Closes the rear end of a small air cylinder and carries its return spring. Datum: the joint face with the barrel, z = 0, barrel upward.

- Barrel: 32 mm bore. M9 x 1 threads, 17 mm deep, at (16.25, 16.25) and (-16.25, -16.25).
- Two screws, 22 mm long under heads 11 mm across and 6.5 mm high. Heads may not stand proud.
- M5 bolts pass at the other two corners of that 32.5 mm square, or 9 mm sleeves locate there. Another 9 mm sleeve centres the rear face.
- Spring: 22.9 mm outside, 20.1 mm inside, ending at z = -13.5. It pushes with up to 37 N.
- At full travel a 10 mm rod tail reaches z = -10, and a nut 18.5 mm across corners reaches z = -8.5.
- The piston's rubber ring, 29 mm across, lands at z = 3 with up to 453 N.
- The chamber breathes through a G1/8 port on the -y side. The port takes a vent with 0.45 mm holes, which is tightened onto its floor, 10.5 mm down.
- Rear face no lower than z = -17. Dusty air. 5,000 a year.

The spring and the rod's tail need depth, so the cover is hollowed almost to its rear face. At 14.5 mm thick it keeps a 1 mm floor under the spring, enough for 37 N. A 12.5 mm boss inside the spring backs the centring recess and stops 1 mm short of the rod's tail.

A 3 mm spigot centres the cover and gives the rubber ring its landing face. Its O-ring keeps dust out of the joint, so the chamber breathes only through a 3 mm drilling to the port.

The port sits 6 mm to the +x side. On the other side it would run into the counterbore of the screw at (-16.25, -16.25). The counterbores are 6.8 mm deep, which sinks the heads by 0.3 mm and leaves 14.3 mm of screw in the barrel.

The cover is a slice of 6061-T6 profile. The inner side is turned, the holes and spring seat are machined, and the part is anodised.

The part in build123d (millimetres):

```python
"""Rear cover. The rear face is z = 0."""

import math
from build123d import *

BORE = 32
EDGE = 0.3
COVER_W = 47
FLANK_R, CREASE_R = 12, 0.8  # the side faces curve in toward the port face and the back
HOLE_PITCH = 32.5  # ISO 21287, 32 mm bore
SLOT_SIDES = (0, 90, 180)
SLOT_PITCH, SLOT_FLOOR = 9.3, 17.5
SLOT_MOUTH, SLOT_W, SLOT_ROOM = 5.3, 6.6, 3.7  # size 8 T-slot for proximity switches
SLOT_MOUTH_R, SLOT_R = 0.4, 0.3
COVER_T = 14.5
SPIGOT_D = BORE - 0.05
REAR_SPIGOT_L = 3
CORD_GROOVE_W = 1.5
CORD_GROOVE_DEPTH = 0.75
SPIGOT_GROOVE_AT = 0.7  # from the joint face
SCREW_SEAT_D = 12.5
SCREW_SEAT_DEPTH, SCREW_HOLE_D = 6.8, 9.2
SLEEVE_D = 9  # takes a 9 mm centring sleeve, or the head of an ISO 4762 M5 through-bolt
SLEEVE_DEPTH, BOLT_HOLE_D = 5, 5.5
PORT_D = 9.73
PORT_CORE_D = 8.8
PORT_MOUTH_D, PORT_OFFSET, PORT_FROM_END = 10.3, 6, 8
PORT_THREAD_L, PORT_DEPTH, DRILL_POINT = 9, 10.5, 140
COLLAR_H = 11.5
RECESS_D, RECESS_FLOOR = 24.5, 3.5  # room for the spring and the nut
BOSS_D, SPRING_FLOOR = 12.5, 1  # the spring's seat is sunk round a boss, so that its coils never close
BREATHER_D = 3
CENTRING_DEPTH = 2.1  # for a centring sleeve in the rear face
CORNER = HOLE_PITCH / 2
SCREW_CORNERS = [(-CORNER, CORNER), (CORNER, -CORNER)]  # seen from the cover's outer face
PLAIN_CORNERS = [(-CORNER, -CORNER), (CORNER, CORNER)]
UPWARD = (Align.CENTER, Align.CENTER, Align.MIN)
DOWNWARD = (Align.CENTER, Align.CENTER, Align.MAX)
TURNED_OVER = Rot(0, 180, 0)


def rim(part, d, z):
    """The circular edges of that diameter at that height."""
    circles = part.edges().filter_by(GeomType.CIRCLE)
    return [e for e in circles if abs(2 * e.radius - d) < 1e-4 and abs(e.arc_center.Z - z) < 1e-4]


def half_section(points):
    """A closed outline of (radius, height) points, to revolve about Z."""
    with BuildSketch(Plane.XZ) as outline:
        with BuildLine():
            Polyline(*points, close=True)
        make_face()
    return outline.sketch


def section(width):
    """The outline of the extrusion, with a pair of sensor slots on three sides."""
    half = width / 2
    with BuildSketch() as outline:
        RectangleRounded(width, HOLE_PITCH + 2 * FLANK_R, FLANK_R)
        Rectangle(width, width, mode=Mode.INTERSECT)
        fillet([v for v in outline.vertices() if abs(v.Y) > half - 0.01], CREASE_R)
        for side in SLOT_SIDES:
            with Locations(Rot(0, 0, side)), Locations((SLOT_FLOOR, -SLOT_PITCH / 2), (SLOT_FLOOR, SLOT_PITCH / 2)):
                Rectangle(SLOT_ROOM, SLOT_W, align=(Align.MIN, Align.CENTER), mode=Mode.SUBTRACT)
                Rectangle(half, SLOT_MOUTH, align=(Align.MIN, Align.CENTER), mode=Mode.SUBTRACT)
        in_slots = lambda: [v for v in outline.vertices() if min(abs(v.X), abs(v.Y)) < SLOT_PITCH]
        fillet([v for v in in_slots() if max(abs(v.X), abs(v.Y)) < half - 0.01], SLOT_R)
        fillet([v for v in in_slots() if max(abs(v.X), abs(v.Y)) > half - 0.01], SLOT_MOUTH_R)
    return outline.sketch


def groove(z, width, root_d):
    """What an outside groove takes away, from z upward."""
    return half_section([(root_d / 2, z), (BORE / 2, z), (BORE / 2, z + width), (root_d / 2, z + width)])


def spigot(length):
    """Centres a cover in the bore and carries its O-ring; the joint face is z = 0."""
    with BuildPart() as boss:
        Cylinder(SPIGOT_D / 2, length, align=UPWARD)
        chamfer(rim(boss, SPIGOT_D, length), EDGE)
        revolve(groove(SPIGOT_GROOVE_AT, CORD_GROOVE_W, BORE - 2 * CORD_GROOVE_DEPTH), Axis.Z, mode=Mode.SUBTRACT)
    return boss.part


def cover_holes():
    """The corner holes and the G1/8 port, below the cover's outer face at z = 0."""
    core_r, mouth = PORT_CORE_D / 2, (PORT_MOUTH_D - PORT_D) / 2
    point = core_r / math.tan(math.radians(DRILL_POINT / 2))
    with BuildPart() as port:
        revolve(half_section([(0, 0), (PORT_MOUTH_D / 2, 0), (PORT_D / 2, -mouth), (PORT_D / 2, -PORT_THREAD_L),
                              (core_r, -PORT_THREAD_L), (core_r, -PORT_DEPTH), (0, -PORT_DEPTH - point)]), Axis.Z)
    with BuildPart() as holes:
        with Locations(*SCREW_CORNERS):
            Cylinder(SCREW_HOLE_D / 2, COVER_T, align=DOWNWARD)
            Cylinder(SCREW_SEAT_D / 2, SCREW_SEAT_DEPTH, align=DOWNWARD)
            Cylinder(SCREW_SEAT_D / 2, COLLAR_H, align=UPWARD)  # lies outside this cover and cuts nothing
        with Locations(*PLAIN_CORNERS):
            Cylinder(BOLT_HOLE_D / 2, COVER_T, align=DOWNWARD)
            Cylinder(SLEEVE_D / 2, SLEEVE_DEPTH, align=DOWNWARD)
            Cone(SLEEVE_D / 2 - EDGE, SLEEVE_D / 2 + EDGE, 2 * EDGE, align=DOWNWARD)
        with Locations(Location((-PORT_OFFSET, -COVER_W / 2, -PORT_FROM_END), (90, 0, 0))):
            add(port.part)
    return holes.part


top = COVER_T + REAR_SPIGOT_L
with BuildPart() as cover:
    extrude(section(COVER_W), COVER_T)
    with Locations((0, 0, COVER_T)):
        add(spigot(REAR_SPIGOT_L))
    with Locations((0, 0, SPRING_FLOOR)):
        Cylinder(RECESS_D / 2, top - SPRING_FLOOR, align=UPWARD, mode=Mode.SUBTRACT)
    Cylinder(BOSS_D / 2, RECESS_FLOOR, align=UPWARD)
    Cylinder(SLEEVE_D / 2, CENTRING_DEPTH, align=UPWARD, mode=Mode.SUBTRACT)
    chamfer(rim(cover, RECESS_D, top) + rim(cover, SLEEVE_D, 0), EDGE)
    with Locations(TURNED_OVER):  # so the rear screws take the other diagonal, clear of the port
        add(cover_holes(), mode=Mode.SUBTRACT)
    with BuildSketch(Plane.XZ):
        with Locations((PORT_OFFSET, PORT_FROM_END)):
            Circle(BREATHER_D / 2)
    extrude(amount=COVER_W / 2, mode=Mode.SUBTRACT)

result = cover.part
```
